Design the rod that ties the two diaphragms of an air-operated pump together. Measure from its middle. On each side it slides in an acetal bearing, bored 8.1, from 12.5 to 22.25, and through an 8 mm lip seal from 9.2 to 12.2 whose free lip is 7.6 across. A 2 mm plate with a 5.3 hole sits against each end, and its near face must lie at 31.75. An M5 stud comes through the plate and reaches 9 mm further in.

The rod travels 9.5 either way, about 400 strokes a minute and 6 million a year. If the pump runs dry on to its stop, the pull is 1.6 kN. It sees damp shop air, no liquid. One per pump, 8,000 a year.

Damp air and a rubbing seal ask for a smooth rod that doesn't rust, so it is 420 stainless, turned from bar, hardened and ground to 7.95. That leaves 0.15 of play in the bearings. Acetal alone would ask for no hardening, but soft 420 can rust in damp air. So the rod is tapped soft, hardened, tempered at about 200 °C and only then ground.

The plates fix the length at 63.5. Each end is tapped M5, 12 deep for the stud's 9. The tapped ends are the weakest section: 1,600 N on π/4 × (7.95² − 5²) = 30 mm² is 53 MPa, which is low for this steel.

A chamfer 1 mm long brings each end down to 7.15, less than the lip's 7.6, so the rod enters the seals without cutting them. The tapped holes are countersunk to 5.3, the size of the plate's hole.

The model, in FreeCAD:

```python
"""Rod."""

import FreeCAD as App
import Part
from FreeCAD import Vector

DIAPHRAGM_X = 34.5
RUN_OUT = 2.5  # plain hole under a tapped hole's thread
DIAPHRAGM_T = 1.5
PLATE_T = 2
STUD_D = 5
STUD_DRILL = 4.2
STUD_HOLE = 5.3
ROD_D = 7.95
ROD_TAP = 12
ROD_END = DIAPHRAGM_X - DIAPHRAGM_T / 2 - PLATE_T


def turned(profile):
    """A (radius, height) profile revolved about Z."""
    points = [Vector(r, 0, z) for r, z in profile]
    face = Part.Face(Part.makePolygon(points + points[:1]))
    return face.revolve(Vector(0, 0, 0), Vector(0, 0, 1), 360)


def mirrored(half):
    """A profile's upper half, with its image below."""
    return [(r, -z) for r, z in reversed(half)] + half


def tapped(d, drill, depth, sink):
    """A countersunk, tapped hole, its mouth on z = 0."""
    r, core, floor = d / 2, drill / 2, -depth - RUN_OUT
    return turned([(0, 0), (r + sink, 0), (r, -sink), (r, -depth), (core, -depth), (core, floor), (0, floor - 0.6 * core)])


hole = tapped(STUD_D, STUD_DRILL, ROD_TAP, sink=(STUD_HOLE - STUD_D) / 2).translated(Vector(0, 0, ROD_END))

result = (
    turned(mirrored([(ROD_D / 2, ROD_END - 1), (ROD_D / 2 - 0.4, ROD_END), (0, ROD_END)]))
    .cut(hole)
    .cut(hole.rotated(Vector(0, 0, 0), Vector(1, 0, 0), 180))
)
Part.show(result)
```
